This part joins a 50 W cabinet heater and hangs it on the rail. Measure x from the centreline, height from the part's foot, and depth forward from the rail's face.

- Rail: EN 60715, 35 mm, upper edge at height 83.5, lips 1 or 1.5. Some users screw it to a plate from behind.
- Finned aluminium, up to 125 °C: stands on height 44, 111 long, back at depth 10. Feet 1.6 thick reach x ±17.8. Screws of 4.2 with 12 mm washers enter it at x 0, heights 59 and 114.
- Terminal: 20 wide, heights 8 to 31, seated at depth 19.2; pegs for 3.5 holes at x ±5, height 12.5. Wires from below pull 40 N.
- Cover: 20.4 wide, heights 2 to 43.6, rim at depth 35.5 up to height 12 and at 36.8 above, snap bumps at heights 11.3 and 34.3.
- Latch: 11 wide, 14.6 over its wings, slides 3 down; its coil, 3.8 × 14, starts at height 14.5.

Two leads need guiding above the terminal. Air must rise past it. 40,000 a year.

The part must stay stiff beside metal at 125 °C and must not feed a fire, so it is glass-filled PA6 V0. At 40,000 a year it is injection moulded. Every hook, claw and guide lip faces a window, through which the other mould half forms it, so no slides are needed.

The upper hooks reach up to 2.5 mm down behind the rail's lip. Heels 2.5 mm deep lie under it, so a push from below can't lift the hooks off. Four claws hold the aluminium's feet with 0.4 mm play. The screw holes are 0.7 mm wider than the screws and the lower one is 1 mm oblong, so the metal is free to grow about 0.13 mm between them.

The terminal bay stands between two open air shafts. Two ledges lie 0.2 mm below the terminal; once its pegs have given a little, they take the pull on its wires. A tapered post guides the leads. Four blind bosses serve the plate. Walls are mostly 1.8 mm and ribs 1.2 mm.

The model, in build123d:

```python
"""Carrier. Lies on its back: y is the height, z the depth. The right half is built, then mirrored."""

from math import radians, tan
from build123d import *

WIDTH, HEIGHT, FRONT, BACK = 64, 155, 52, -4
DRAFT, PLAY, SLIDE_PLAY = 0.6, 0.2, 0.4
CARRIER_W, CARRIER_H, SIDE_DRAFT, WALL, RIB, EDGE_R = 45, 125, 2, 1.8, 1.2, 0.6
PLATE, RIB_BACK = 10, 1
SEAT_RIB_X, MID_RIB, CHEEK_X = 9, 72, (7.4, 9.5)
BOX_H, BOX_D, ROOF_TOP, SHAFT_FOOT, SHAFT_LEAN = 44, 45, 41, 3, 4
BAY_W, BAY_OUT, SILL, HEAD_WALL = 20.4, 12, 25, 28
FLOOR, POST_CORE = 19.2, 2
PRY_W, PRY_H, PRY_D = 24.2, 7, 5
LEDGE_X, LEDGE_HEIGHTS = (9, 11), (6.9, 39.5)  # the cover rests on these, and the lower pair takes a pull on the wires
POST_AT, POST_D, POST_TIP, POST_TOP = (-4, 40.6), 4.6, 1.8, 42
FENCE_X, FENCE_T, FENCE_D, GUIDE_X, GUIDE_D, GUIDE_RAMP = 19, 1.6, 15, 6.6, 11.5, 8
CLAW_X, CLAW_H, CLAW_HEIGHTS = 16, 6, (49, 103)
CUP_D, CUP_FLOOR, UPPER_SCREW = 10, 7, 114
SCREW_PITCH = 55
SCREW_HOLE = 4.9
SCREW_SLIDE = 1
SCREW_HEIGHTS, SCREW_SEAT = (UPPER_SCREW - SCREW_PITCH, UPPER_SCREW), CUP_FLOOR - WALL
BOSS_X, BOSS_HEIGHTS, BOSS_D, BOSS_HOLE = 12, (92, 117), 6.2, 2.4  # bosses for screws through a mounting plate
RAIL_LIP = 1
RAIL_LOW = 48
RAIL_SEAT = 35.5
RAIL_TOP = RAIL_LOW + RAIL_SEAT
PAD_H, PAD_D = 16, 0.8
HEEL_D, WEDGE = 2.5, 0.2
HOOK_X, HOOK_REACH, HOOK_T, HOOK_SLOT, HOOK_MOUTH = (10, 17.8), 2.5, 3, 1.6, 2
LATCH_W = 11
LATCH_HEAD = 32
LATCH_TRAVEL = 3
LIP = 1.8
LIP_SPANS = ((17.5, 22.5), (32, 37))
LATCH_ENTRY = 4.4
SPINE_X = (3.5, LATCH_W / 2)
SPINE_D = 3.7
NOSE_FOOT = 45
COIL_D = 3.8
COIL_FITTED = 14
COIL_SEAT = 14.5
LUG_H = 2.5
COVER_FOOT = 2
COVER_TOP = 43.6
COVER_RIM = 35.5
COVER_MID = (COVER_FOOT + COVER_TOP) / 2
SKIRT_D = 1.3
BUMP_PITCH = 23
BUMP_W = 4
TOE_X = 17.8
TOE_T = 1.6
BLOCK_FOOT = 8
POLE_X = 5
PEG_AT, PEG_HOLE = 4.5, 3.5
PEG_GRIP = 5
CUT = Mode.SUBTRACT
ON_FLOOR = (Align.CENTER, Align.CENTER, Align.MIN)


def about(size, middle=0):
    return middle - size / 2, middle + size / 2


def patch(x, y):
    """A rectangle between two x and two y."""
    return Pos(sum(x) / 2, sum(y) / 2) * Face.make_rect(x[1] - x[0], y[1] - y[0])


def block(x, y, z, draft=DRAFT):
    """A rib or pocket that narrows by the draft from the first z to the second."""
    inset = abs(z[1] - z[0]) * tan(radians(draft))
    near = Pos(0, 0, z[0]) * patch(x, y)
    far = Pos(0, 0, z[1]) * patch((x[0] + inset, x[1] - inset), (y[0] + inset, y[1] - inset))
    sides = [Face(Wire.make_polygon([a @ 0, a @ 1, b @ 1, b @ 0])) for a, b in zip(near.edges(), far.edges())]
    return Solid(Shell([near, far, *sides]))


def prism(x, *corners):
    """A side view of (y, z) corners, drawn out between two x."""
    return Solid.extrude(Face(Wire.make_polygon([(x[0], *corner) for corner in corners])), (x[1] - x[0], 0, 0))


def claw_windows():
    return [block((CLAW_X - PLAY, FENCE_X + 0.1), (y - PLAY, y + CLAW_H + PLAY), (PLATE - WALL, PLATE + TOE_T + SLIDE_PLAY)) for y in CLAW_HEIGHTS]


def bump_slots():
    return [block((BAY_W / 2 - 0.5, BAY_OUT + 1), about(BUMP_W + 1, y), (FLOOR - WALL, BOX_D - WALL)) for y in about(BUMP_PITCH, COVER_MID)]


def pry_notches():
    return block(about(PRY_W), about(PRY_H, COVER_MID), (BOX_D, BOX_D - PRY_D))


def hook_window():
    return block((HOOK_X[0] - PLAY, HOOK_X[1] + PLAY), (RAIL_TOP - HOOK_REACH - 1, RAIL_TOP + 0.1), (PLATE, -HOOK_MOUTH))


def lip_windows():
    return [block((LATCH_W / 2 - 1, CHEEK_X[0] + SLIDE_PLAY), (low - 0.3, high + 0.3), (FLOOR, BACK + LIP)) for low, high in LIP_SPANS]


half, inside, under = CARRIER_W / 2, CARRIER_W / 2 - WALL, PLATE - WALL
with BuildPart() as carrier:
    add(block(about(CARRIER_W), (0, CARRIER_H), (0, BOX_D), SIDE_DRAFT))
    fillet(carrier.edges().group_by(Axis.Z)[-1].filter_by(Axis.Y), EDGE_R)
    add(block(about(WIDTH), (BOX_H, HEIGHT), (PLATE, FRONT), -DRAFT), mode=CUT)
    # air shaft, open at both ends and at the back
    lean = (BOX_D - PLATE) * tan(radians(SHAFT_LEAN))
    with BuildSketch(Plane.YZ.rotated((0, -DRAFT, 0)).offset(BAY_OUT + 0.2)):
        Polygon((-1, PLATE), (SHAFT_FOOT, PLATE), (SHAFT_FOOT + lean, BOX_D), (-1, BOX_D), align=None)
    extrude(amount=half, mode=CUT)
    with BuildSketch(Plane.XZ.offset(-WALL - 0.4)):
        roof = BOX_D - WALL
        Polygon((BAY_OUT - 0.5, 0), (inside, 0), (inside - roof * tan(radians(SIDE_DRAFT)), roof), (BAY_OUT, roof), align=None)
    extrude(amount=WALL - BOX_H, mode=CUT)
    add(block((BAY_OUT, inside - 1.5), (ROOF_TOP, BOX_H), (BOX_D, BOX_D - WALL), 0), mode=CUT)
    # hollow back
    add(block(about(2 * inside), (WALL, BOX_H - WALL), (0, PLATE), SIDE_DRAFT), mode=CUT)
    add(block(about(2 * BAY_OUT + 1), (WALL + 0.6, BOX_H - WALL), (0, FLOOR - WALL)), mode=CUT)
    add(block(about(2 * inside), (BOX_H, CARRIER_H - WALL), (0, under), SIDE_DRAFT), mode=CUT)
    add(block(about(2 * inside), (-1, BOX_H + 1), (0, RIB_BACK), SIDE_DRAFT), mode=CUT)
    # terminal bay
    add(block(about(BAY_W), (WALL + 0.9, BOX_H - WALL), (FLOOR, FRONT), -DRAFT), mode=CUT)
    for span, depth in (((-1, COVER_MID), SILL), ((COVER_MID, BOX_H + 1), HEAD_WALL)):
        add(block(about(BAY_W + 2 * (depth - FLOOR) * tan(radians(DRAFT))), span, (depth, FRONT), -DRAFT), mode=CUT)
    add([pry_notches(), *bump_slots()], mode=CUT)
    add([block(LEDGE_X, about(WALL, y), (FLOOR, COVER_RIM + step)) for y, step in zip(LEDGE_HEIGHTS, (0, SKIRT_D))])
    with Locations((POLE_X, BLOCK_FOOT + PEG_AT, FLOOR - PEG_GRIP)):
        Cone(PEG_HOLE / 2 + 1.1, PEG_HOLE / 2 + 1.2, PEG_GRIP, align=ON_FLOOR)
        Cylinder(PEG_HOLE / 2, PEG_GRIP, align=ON_FLOOR, mode=CUT)
    # slideway of the profile
    add(block((FENCE_X, FENCE_X + FENCE_T), (BOX_H + 1.5, CARRIER_H - 0.5), (PLATE, FENCE_D)))
    add(prism((GUIDE_X, GUIDE_X + RIB), (BOX_H - 1, PLATE), (CARRIER_H - 0.5, PLATE), (CARRIER_H - GUIDE_RAMP, GUIDE_D), (BOX_H - 1, GUIDE_D)))
    add(block((TOE_X + SLIDE_PLAY, FENCE_X + 1), (CLAW_HEIGHTS[0] + CLAW_H, CLAW_HEIGHTS[1]), (PLATE, GUIDE_D)))
    add([block((CLAW_X, FENCE_X + 1), (y, y + CLAW_H), (PLATE + TOE_T + SLIDE_PLAY, FENCE_D - 0.8)) for y in CLAW_HEIGHTS])
    add(claw_windows(), mode=CUT)
    # ribs, rail seat, and the heel under the rail that keeps the hooks from lifting off
    add(block(about(RIB + PLAY, SEAT_RIB_X), (BOX_H - 1, RAIL_TOP + HOOK_T / 2), (under, 0)))
    add(block(about(RIB, BOSS_X), (RAIL_TOP + 1, CARRIER_H - 1), (under, RIB_BACK)))
    add([block((-1, inside + 0.5), about(RIB, y), (under, RIB_BACK)) for y in (MID_RIB, RAIL_TOP + HOOK_T / 2)])
    add([block((x, inside + 0.5), (RAIL_LOW - WALL, RAIL_LOW + 0.1), (under, depth)) for x, depth in ((SEAT_RIB_X, 0), (LATCH_HEAD / 2 + SLIDE_PLAY, -HEEL_D))])
    add(block((inside, half), (RAIL_TOP, RAIL_TOP + PAD_H), (0, -PAD_D)))
    # fixed hook: a lead-in, then a wedge that draws the seat onto the rail
    add(block(HOOK_X, (RAIL_TOP - 0.1, RAIL_TOP + HOOK_T), (under, BACK)))
    add(hook_window(), mode=CUT)
    add(prism((HOOK_X[0] + PLAY, HOOK_X[1] - PLAY), (RAIL_TOP + 1, BACK), (RAIL_TOP + 1, -RAIL_LIP), (RAIL_TOP, -RAIL_LIP),
              (RAIL_TOP - WEDGE, -HOOK_SLOT), (RAIL_TOP - HOOK_REACH, -HOOK_MOUTH), (RAIL_TOP - HOOK_REACH + PLAY, BACK)))
    # latch guides, and the dividing wall with the spring's seat
    add(block(CHEEK_X, (1, BOX_H - 1), (FLOOR - WALL, RIB_BACK)))
    add(block((CHEEK_X[0] + PLAY, CHEEK_X[1] - PLAY), (LIP_SPANS[0][0], NOSE_FOOT - LATCH_TRAVEL), (RIB_BACK, BACK)))
    add([block((LATCH_W / 2 + PLAY, CHEEK_X[1] - 1), span, (RIB_BACK, BACK)) for span in LIP_SPANS])
    add(block((SPINE_X[0] - SLIDE_PLAY, SPINE_X[1] + PLAY), (BOX_H - 3, BOX_H + 1), (0, SPINE_D + SLIDE_PLAY)), mode=CUT)
    for top, depth in ((COIL_SEAT + COIL_FITTED + LATCH_ENTRY, COIL_D / 2 + PLAY), (COIL_SEAT + PLAY, PLAY - COIL_D / 2)):
        add(block(about(WALL + PLAY), (COIL_SEAT - LUG_H, top), (FLOOR - WALL, depth)))
    add(lip_windows(), mode=CUT)
    # screw cups, the lower one oblong
    for depth, reach, across, mode in ((under, SCREW_SEAT, CUP_D + 2 * WALL, Mode.ADD), (PLATE, CUP_FLOOR, CUP_D, CUT), (CUP_FLOOR, SCREW_SEAT, SCREW_HOLE, CUT)):
        with BuildSketch(Plane.XY.offset(depth)):
            with Locations((0, SCREW_HEIGHTS[0])):
                SlotCenterToCenter(SCREW_SLIDE, across, rotation=90)
            with Locations((0, SCREW_HEIGHTS[1])):
                Circle(across / 2)
        extrude(amount=reach - depth, mode=mode)
    with Locations([(BOSS_X, y, BACK) for y in BOSS_HEIGHTS]):
        Cone(BOSS_D / 2 - 0.15, BOSS_D / 2, under - BACK, align=ON_FLOOR)
        Cone(BOSS_HOLE / 2 + 0.05, BOSS_HOLE / 2 - 0.05, under - BACK, align=ON_FLOOR, mode=CUT)
    split(bisect_by=Plane.YZ)
    mirror(about=Plane.YZ)
    # post that guides the leads
    with Locations((*POST_AT, FLOOR)):
        Cone(POST_D / 2, POST_TIP / 2, POST_TOP - FLOOR, align=ON_FLOOR)
    with Locations((*POST_AT, FLOOR - WALL)):
        Cone(POST_CORE / 2, POST_CORE / 4, HEAD_WALL - FLOOR, align=ON_FLOOR, mode=CUT)

result = carrier.part
```
